A robotic lawn mower needs a lower front skirt that takes knocks and keeps feet away from the blades. 30,000 a year.

Datum: z from the ground, y = 0 at the rear axle, nose toward -y.

- Closes the shell's lower edge at z = 77. Outline corners (x, y): (±60, -491), (±173, -443), (±178, -290), (±195, -100), with rounded corners at the front.
- The shell offers six bosses at z = 77, cored 3.1 mm for screws from below, at (±172, -160), (±120, -444) and (±30, -477).
- Takes 200 N rearward at the middle of the nose, at z = 71.
- Across the middle 250 mm of the nose, grass enters below z = 45 or higher. Feet must be kept out of this opening down to z = 35: no gap over 30 mm.
- From y = -400 to the rear, the sides reach down to z = 40 or lower; nothing below z = 15.
- Keeps clear of casters that sweep 59 mm round (±82, -372), and of wheels of 105 mm radius on the rear axle, at z = 105.
- Sun, wet grass, stones.

The skirt is hit daily and must bend rather than crack, so it is moulded in PP with a 3 mm wall. A bead under the seam stands proud and meets obstacles first; below it the skirt tucks in.

Behind the nose an inner wall, 22 mm high and 2.6 mm thick at its root, runs from screw to screw, with cross ribs to the bead. Where the middle rib meets the bead, about 7.5 mm of its height is left. If it alone takes the 200 N, the stress there is 200 / (1.8 x 7.5) = 15 MPa.

Ten teeth form the comb. Each is 18 mm wide at its root and 4 mm at its tip, 31 mm above the ground, which leaves gaps of up to 28 mm between tips. A rib behind each tooth stiffens it against stones. The teeth end at z = 54, where skirt and inner wall begin, and stand mostly behind them. If the ribs ended there too, the two middle teeth would hang by a strip 18 x 1.6 mm, and 10 N rearward at a tip would give 10 x 23 / (18 x 1.6² / 6) = 30 MPa, about where PP yields. So each rib runs on up to z = 66, fused with the skirt and with the inner wall or post beside it. Strip and rib together have a section modulus of 53 mm³ instead of 7.7, which makes the root of a middle tooth about seven times as strong: the same 10 N gives 230 / 53 = 4 MPa. Only the ribs run on, since teeth carried up at their full width would leave slits beside posts and inner wall, too thin for the mould's steel. The outermost teeth stand at x = ±130, because at ±126 the counterbores at x = ±120 would cut through their ribs.

The six screws sit deep in counterbored posts, with 3 mm of plastic under each head, and ribs tie the posts to the skirt. Teeth, posts and ribs all stand upright, so the piece leaves a mould that opens up and down.

CAD program (CadQuery, mm):

```python
"""Bumper."""

import math
import cadquery as cq

BOSS_D = 13
CLEAR_D = 4.4
SEAT = 3
SEAM_Z = 77
SEAM = [(60, -491, 50), (173, -443, 32), (178, -290, 60), (195, -100, 1)]
BUMPER, BUMPER_WALL = [(10, 16, 10), (57, 11.5, 1.5), (67, -1.2, -1.2), (84, -1.8, -1.8)], 3
SKIRT_Z, COMB_Z, TOOTH_Z, ROOT_Z = 35, 54, 31, 66
SKIRT_EDGE = [(-112, 95, 1), (-116, SKIRT_Z - 5, 3), (-136, SKIRT_Z - 5, 2), (-144, SKIRT_Z, 2), (-346, SKIRT_Z, 3), (-358, 22, 4), (-402, 21, 2), (-405, 38, 3), (-426, 41, 6), (-442, COMB_Z, 3), (-520, COMB_Z, 1)]      # y, z; its rear end leans 3.5 degrees, so that the halves of the mould can shut on each other there
TEETH = [(14, -478, 1), (43, -476, 7), (71, -471, 15), (100, -461, 22), (130, -450, 21)]      # x, y of the front face, turn
BUMPER_SCREWS, BUMPER_TIES = [(172, -160), (120, -444), (30, -477)], [(24, 0), (11, -26), (0, -20)]      # and the way from each to the wall
BUMPER_BEAM = [(30, -477), (62, -472), (92, -460), (120, -444)]
X, Y, Z = cq.Vector(1, 0, 0), cq.Vector(0, 1, 0), cq.Vector(0, 0, 1)


def tan(degrees):
    return math.tan(math.radians(degrees))


def both(half):
    """The left half's corners or places, and their mirror images."""
    return [*half, *((-p[0], *p[1:]) for p in reversed(half))]


def level(plan, z):
    return [(x, y, z, blend) for x, y, blend in plan]


def outline(corners):
    """A closed wire through corners (point, blend); each is rounded by an arc that starts the blend's length before it."""
    arcs = []
    for k, (p, blend) in enumerate(corners):
        a, b = corners[k - 1][0] - p, corners[(k + 1) % len(corners)][0] - p
        blend = min(blend, 0.48 * a.Length, 0.48 * b.Length)
        arcs.append((p + a.normalized() * blend, p, p + b.normalized() * blend))
    edges = []
    for k, (a, p, b) in enumerate(arcs):
        edges += [cq.Edge.makeTangentArc(a, p - a, b), cq.Edge.makeLine(b, arcs[(k + 1) % len(arcs)][0])]
    return cq.Wire.assembleEdges(edges)


def area_normal(points):
    return sum((a.cross(b) for a, b in zip(points, points[1:] + points[:1])), cq.Vector()).normalized()


def meeting(normals):
    """The shortest move that takes a corner one unit along the normal of each face that meets there."""
    a, b, c = (sum((n * n.dot(axis) for n in normals), axis * 1e-4) for axis in (X, Y, Z))
    total = sum(normals, cq.Vector())
    return cq.Vector(total.dot(b.cross(c)), total.dot(c.cross(a)), total.dot(a.cross(b))) * (1 / a.dot(b.cross(c)))


def inset(rings, wall, ends=True):
    """The rings of a lofted body, moved inward so that every face lies wall behind the old one."""
    grid = [[cq.Vector(*p[:3]) for p in ring] for ring in rings]
    hand = math.copysign(1, area_normal(grid[0]).dot(grid[1][0] - grid[0][0]))
    out = []
    for i, ring in enumerate(grid):
        out.append([])
        for j, p in enumerate(ring):
            along = [p - ring[j - 1], ring[(j + 1) % len(ring)] - p]
            across = [(grid[k][j] - p) * (k - i) for k in (i - 1, i + 1) if 0 <= k < len(grid)]
            normals = [a.cross(b).normalized() * hand for a in along for b in across]
            move = meeting(normals) * -wall
            if len(across) == 1:
                cap = area_normal(ring) * hand * (1 if i == 0 else -1)
                move = move + across[0] * ((wall * ends - move.dot(cap)) / across[0].dot(cap))
            out[-1].append((p + move, max(rings[i][j][3] + move.dot(along[0].normalized()), 0.5)))
    return out


def lofted(rings, wall=0):
    """A solid through rings of corners (x, y, z, blend); with wall, the room inside it."""
    return cq.Solid.makeLoft([outline(ring) for ring in inset(rings, wall)], True)


def grown(plan, by):
    """A plan (x, y, blend), larger all round."""
    return [(p.x, p.y, blend) for p, blend in inset([level(plan, 0), level(plan, 1)], -by, False)[0]]


def rectangle(width, length, radius, x=0, y=0):
    return [(x + i * width / 2, y + j * length / 2, radius) for i, j in ((1, -1), (1, 1), (-1, 1), (-1, -1))]


def peg(at, d, length, draft=0.5):
    """A boss or counterbore that hangs down from `at`, with diameter d there; it widens on its way by the draft."""
    return cq.Solid.makeCone(d / 2, d / 2 + length * tan(draft), length, cq.Vector(at), Z * -1)


def hole(at, d, length):
    return cq.Solid.makeCylinder(d / 2, length, cq.Vector(at), Z * -1)


def rib(a, b, z0, z1, thick=1.8, draft=0.5):
    """A drafted rib from a to b in plan, with its root at z0."""
    a, b = cq.Vector(a), cq.Vector(b)
    way = (b - a).normalized()
    side, wires = way.cross(Z), []
    for z, taper in ((z0, 0), (z1, abs(z1 - z0) * tan(draft))):
        u, v = way * taper, side * (thick / 2 - taper)
        wires.append(cq.Wire.makePolygon([p + Z * z for p in (a + u - v, b - u - v, b - u + v, a + u + v)], close=True))
    return cq.Solid.makeLoft(wires, True)


def above(z):
    return cq.Solid.makeBox(800, 1100, 400, cq.Vector(-400, -700, z))


def pair(solid):
    return [solid, solid.mirror("YZ")]


def group(solids):
    return cq.Workplane("XY").newObject(solids)


def bumper_form(wall):
    """A bead under the seam, and a skirt that tucks in, most at the nose."""
    plan, rings = both(SEAM), []
    for z, nose, side in BUMPER:
        a, b = grown(plan, -nose), grown(plan, -side)
        rings.append(both([(*a[0][:2], z, a[0][2]), (b[1][0], a[1][1], z, b[1][2]), *level(b[2:4], z)]))
    return lofted(rings, wall)


def under_bumper():
    edge = [*SKIRT_EDGE, (-520, 0, 1), (-60, 0, 1), (-60, 95, 1)]
    profile = outline([(cq.Vector(-250, y, z), blend) for y, z, blend in edge])
    return cq.Solid.extrudeLinear(profile, [], cq.Vector(500, 0, 0))


def bumper_counterbores():
    return [peg((x, y, SEAM_Z - SEAT), 8.4, 50) for x, y in both(BUMPER_SCREWS)]


def tooth():
    """A tooth of the comb with the rib behind it; its front face lies about 1 mm behind y = 0."""
    blade = lofted([level(rectangle(4, 2.6, 0.6, 0, 2.6), TOOTH_Z), level(rectangle(18, 3.6, 0.6, 0, 2.5), COMB_Z)])
    return blade.fuse(lofted([level(rectangle(1.3, 2, 0.4, 0, 3.4), TOOTH_Z + 1), level(rectangle(1.8, 9, 0.4, 0, 7), COMB_Z)]))


def tooth_root():
    """The tooth's rib runs on above the comb, through the inner wall (at the outermost teeth, along the post) and into the skirt, and roots the tooth there."""
    return rib((0, -12), (0, 12), COMB_Z, ROOT_Z, 2)


def at_teeth(solid):
    """The solid at each tooth's place and turn, on both sides."""
    return [t for x, y, turn in TEETH for t in pair(solid.rotate(cq.Vector(), Z, turn).translate(cq.Vector(x, y, 0)))]


def bumper_beam():
    """An inner wall from boss to boss, tied to the bead by cross ribs."""
    line = [cq.Vector(p) for p in BUMPER_BEAM]
    walls = [rib((-line[0].x, line[0].y), line[0], COMB_Z, SEAM_Z - 1, 2.6)]
    for a, b in zip(line, line[1:]):
        way = (b - a).normalized()
        walls += pair(rib(a - way, b + way, COMB_Z, SEAM_Z - 1, 2.6))
    ties = [t for x, y in BUMPER_BEAM[1:-1] for t in pair(rib((x, y), (x + 6, y - 18), COMB_Z, SEAM_Z - 1, 2.2))]
    ties.append(rib((0, line[0].y), (0, line[0].y - 18), COMB_Z, SEAM_Z - 1, 2.2))
    return walls + ties


mid_wall = bumper_form(BUMPER_WALL / 2)
under = under_bumper()
ties = [rib((x, y), (x + dx, y + dy), 15, SEAM_Z - 2, 3) for (x, y), (dx, dy) in zip(BUMPER_SCREWS, BUMPER_TIES)]

result = (
    cq.Workplane(obj=bumper_form(0).cut(bumper_form(BUMPER_WALL), above(SEAM_Z), under))
    .union(group([peg((x, y, SEAM_Z), BOSS_D, 60).cut(under) for x, y in both(BUMPER_SCREWS)]))
    .union(group([t.intersect(mid_wall).cut(under) for tie in ties for t in pair(tie)]))
    .union(group([r.intersect(mid_wall) for r in bumper_beam()]))
    .union(group([t.intersect(mid_wall) for t in at_teeth(tooth_root())]))
    .union(group(at_teeth(tooth())))
    .cut(group([*bumper_counterbores(), *(hole((x, y, SEAM_Z), CLEAR_D, 5) for x, y in both(BUMPER_SCREWS))]))
)
```
